This part closes the lower end of a strut's oil tube for good (stainless steel 304, 51 mm outside, 45 mm inside) and carries the damper's inner column. With the tube's end face as datum, the column's 40 mm foot rests 3 mm up inside the tube, and its 29.9 mm spigot, which must be held central, reaches 3 mm down from there; the column presses down with a steady 36 kN, and oil at up to 60 bar and 120 °C fills the tube. Below the datum 20 mm is free, stones and salt water strike the outside, and 1,500 are needed a year.

The oil adds 6 MPa × 1,590 mm² = 9.5 kN to the column's 36 kN, so the joint must hold about 45 kN. I turn the cap from 304 bar, like the tube, and TIG-weld it all round. If the weld goes through the 3 mm wall, its 452 mm² sees about 100 MPa, roughly two thirds of the 150 MPa or so at which 304 yields at 120 °C.

A 44.9 mm spigot enters the tube by 3 mm and centres the cap for welding. Its top face carries the column's foot. A recess 30 mm across and 4 mm deep centres the foot's spigot and leaves 1 mm under it, so the load lands on the face.

The floor is 14 mm thick in the middle. Outside, the cap is a rounded dome with no pocket to hold salt water, and it ends 15 mm below the tube.

The part in FreeCAD (millimetres):

```python
"""Bottom cap. Z points up into the tube from 0 at the cap's outer tip; the tube's end face is at TUBE_AT."""

import math

import FreeCAD as App
import Part
from FreeCAD import Vector

EDGE = 0.3  # turned edges are broken by this
SLIP = 0.1
FOOT_D = 51
TUBE_BORE = 45
TUBE_AT = 15
FOOT_AT = 18
FOOT_SPIGOT = 30

foot_r = FOOT_D / 2
tube_r = (TUBE_BORE - SLIP) / 2
spigot_r = FOOT_SPIGOT / 2


def corner_arc(before, corner, after, radius):
    """Start, middle and end of the arc that rounds a corner."""
    u = (before - corner).normalize()
    v = (after - corner).normalize()
    half_angle = u.getAngle(v) / 2
    setback = radius / math.tan(half_angle)
    inward = (u + v).normalize()
    middle = corner + inward * (radius / math.sin(half_angle) - radius)
    return corner + u * setback, middle, corner + v * setback


# x, z, corner radius
half = [
    (0, 0, 0),
    (6, 0, 8),
    (12.5, 6.5, 12),
    (foot_r, 10.5, 4),
    (foot_r, TUBE_AT - EDGE, 0),
    (foot_r - EDGE, TUBE_AT, 0),
    (tube_r, TUBE_AT, 0),
    (tube_r, FOOT_AT - EDGE, 0),
    (tube_r - EDGE, FOOT_AT, 0),
    (spigot_r + EDGE, FOOT_AT, 0),
    (spigot_r, FOOT_AT - EDGE, 0),
    (spigot_r, FOOT_AT - 4, 0),
    (0, FOOT_AT - 4, 0),
]

points = [Vector(x, 0, z) for x, z, radius in half]
edges = []
last = points[0]
for i in range(1, len(points)):
    radius = half[i][2]
    if radius:
        start, middle, end = corner_arc(points[i - 1], points[i], points[i + 1], radius)
        edges.append(Part.LineSegment(last, start).toShape())
        edges.append(Part.Arc(start, middle, end).toShape())
        last = end
    else:
        edges.append(Part.LineSegment(last, points[i]).toShape())
        last = points[i]
edges.append(Part.LineSegment(last, points[0]).toShape())

cap = Part.Face(Part.Wire(edges)).revolve(Vector(0, 0, 0), Vector(0, 0, 1), 360)

result = cap
Part.show(result)
```
